A rear wheel module slides on a vertical guide rail, 42 x 100 mm, that can only be screwed on from behind. We want to fit it on the bench and then bolt it to the frame from the wheel well. Design what goes between; 300 a year.

From the rail's middle, x across and y up:
- rail: M4 threads in its back, 8 deep, at x = +-11.5, y = -40, 0, 40;
- frame wall: M6 threads at x = +-53, y = -14 and 37, which may be off by 1.5 in any direction; the screws have 18 mm washers, and shims fill the gap behind;
- the wall has a 25 mm cable port at y = 12, 63.5 to one side, and a 25 mm air hole at the same height, 50.5 to the other; on the opposite side of the robot the two change sides.

Room: 67 to the nearer side, 53 downward. The wheel's knock, an estimated 1.3 kN along x, acts 97 mm out from the rail's seat.

The rail needs a flat, stiff seat with its screw heads hidden behind. That suits 6 mm S235, cut by laser and then countersunk from the back for the six M4 screws. An M4 x 12 reaches 6 mm into the rail. I leave the plate blackened rather than painted, so that the rail lies on bare, flat metal.

The frame holes are 9 mm, which gives an M6 the 1.5 mm of play all round; the wide washers cover them. The knock twists the plate with 1.3 kN x 97 mm. Across screws 106 mm apart, that is about 600 N on each of two.

The outline is 124 x 100 mm. It narrows to 60 mm at the foot, where only the rail needs backing. A notch 26 mm deep and 30 mm high in each side keeps the cable port and the air hole clear. Two notches make the plate symmetrical, so one part fits both sides of the robot. The air hole lies nearer the rail and sets their depth: 16 mm would do for the port, but would cover an 8 mm strip of the air hole, over a quarter of its area. At 26 mm the hole stays clear by 2 mm, or by 0.5 with the plate 1.5 mm off. The 23 mm arm above each notch bears 600 N x 17 mm, about 74 MPa, which S235 takes easily.

The part in FreeCAD (millimetres):

```python
"""Rail plate. z = 0 is its back, and y is up. The notches leave the wall's cable port and air hole free."""

import FreeCAD as App
import Part
from FreeCAD import Vector

CLEAR = {2.5: 2.9, 3: 3.4, 4: 4.5, 5: 5.5, 6: 6.6, 8: 9, 12: 13.5}  # ISO 273 medium
SUNK_HEAD = 2.24
PORT_Z = 110
RAIL_L = 100
RAIL_SCREW_X, RAIL_ROWS = 11.5, (-40, 0, 40)
RAIL_SCREWS = [(i * RAIL_SCREW_X, z) for i in (-1, 1) for z in RAIL_ROWS]
REAR_RAIL_Z = 98
SHIM_W = 20
SETTING_PLAY = 1.5
PLATE_HOLE = 6 + 2 * SETTING_PLAY
PLATE_T, PLATE_HALF, PLATE_FOOT, PLATE_NOTCH_W, PLATE_NOTCH_DEEP, PLATE_SCREW_Y, PLATE_SCREW_ZS = 6, 62, 30, 30, 26, 53, (84, 135)
PLATE_SCREWS = [(i * PLATE_SCREW_Y, z - REAR_RAIL_Z) for z in PLATE_SCREW_ZS for i in (-1, 1)]  # about the rail's middle


def prism(corners, r, low, high):
    """An upright prism on a polygon, with its corners rounded to radius r."""
    points = [Vector(x, y, low) for x, y in corners]
    solid = Part.Face(Part.makePolygon(points + points[:1])).extrude(Vector(0, 0, high - low))
    upright = [e for e in solid.Edges if e.BoundBox.ZLength > (high - low) / 2]
    return solid.makeFillet(r, upright)


def oblong(u0, u1, v0, v1):
    return [(u0, v0), (u1, v0), (u1, v1), (u0, v1)]


def centred(length, width, u=0, v=0):
    return oblong(u - length / 2, u + length / 2, v - width / 2, v + width / 2)


def symmetric(half):
    return half + [(-x, y) for x, y in reversed(half)]


def holes(shape, points, d, low, high):
    return shape.cut([Part.makeCylinder(d / 2, high - low, Vector(x, y, low)) for x, y in points])


def coned_holes(shape, points, d, mouth, face, back):
    shape = holes(shape, points, d, face, back)
    return shape.cut([Part.makeCone(mouth / 2, d / 2, (mouth - d) / 2, Vector(x, y, face)) for x, y in points])


def sunk_holes(shape, points, size, face, back):
    """Clearance holes with 90 degree seats for ISO 10642 heads, which lie flush."""
    return coned_holes(shape, points, CLEAR[size], SUNK_HEAD * size, face, back)


half, ear = RAIL_L / 2, PLATE_SCREWS[0][1] - SHIM_W / 2
plate = prism(symmetric([(PLATE_FOOT, -half), (PLATE_HALF, ear), (PLATE_HALF, half)]), 3, 0, PLATE_T)
for i in (-1, 1):
    plate = plate.cut(prism(centred(2 * PLATE_NOTCH_DEEP, PLATE_NOTCH_W, i * PLATE_HALF, PORT_Z - REAR_RAIL_Z), 8, 0, PLATE_T))
plate = holes(plate, PLATE_SCREWS, PLATE_HOLE, 0, PLATE_T)
plate = sunk_holes(plate, RAIL_SCREWS, 4, 0, PLATE_T)

result = plate.removeSplitter()
Part.show(result)
```
